Behind a robot's fogger stands a liquid tank in a thin sheet basket, and this part joins the basket to the 2 mm steel deck. Datum is the middle of the deck's rear edge, y forward. The basket's floor is 308 mm wide and reaches from y = −60 to 90, so it overhangs the deck; it is spot-welded to this part. The deck offers M6 threads at x = ±170 on y = 51 and 153, and at x = ±16 on y = 131; the last two also hold down the foot of the tank's retaining hook. Other screw heads, 9.5 mm across, stand at x = ±195, y = 21. The full tank weighs up to 200 N, with its centre at y = 15 and 160 mm up, and the robot climbs 25 degree ramps. Yearly need: 100.

On the ramp the tank tries to tip over the deck's rear edge. About the part's own rear edge at y = 3 the moment is 200 × (160 × sin 25° − 12 × cos 25°) = 11 N m. The basket's thin floor shouldn't pass that into a few screws, so a separate plate spreads it.

I use flat S235, 3 mm thick and 364 × 164 mm, laser-cut. Across its width the section modulus is 364 × 3² / 6 = 546 mm³, and the stress about 21 MPa.

The plate reaches 28 mm past the basket on each side, so the four main screws stand outside the basket's walls: a driver reaches them, and no head lies under the tank. It still clears the deck's own screw heads by 8 mm. All six holes are 6.6 mm, which forgives small errors between deck and plate. The corners have a 10 mm radius, because people reach across them to fill the tank.

CAD program (build123d, mm):

```python
"""Basket base. The origin lies 9 mm behind the deck's rear edge, so y is 9 more than in the brief; the underside is on z = 0."""

from build123d import *

CLEAR = {3: 3.4, 4: 4.5, 5: 5.5, 6: 6.6, 8: 9, 10: 11}  # clearance holes
BASE_T, BASE_PLATE, BASE_Y = 3, (364, 164), 94
BASKET_SCREWS = [(x, y) for x in (-170, 170) for y in (60, 162)]
HOOK_SCREWS = [(-16, 140), (16, 140)]

with BuildPart() as base:
    with BuildSketch():
        with Locations((0, BASE_Y)):
            RectangleRounded(*BASE_PLATE, 10)
        with Locations(*BASKET_SCREWS, *HOOK_SCREWS):
            Circle(CLEAR[6] / 2, mode=Mode.SUBTRACT)
    extrude(amount=BASE_T)

result = base.part
```
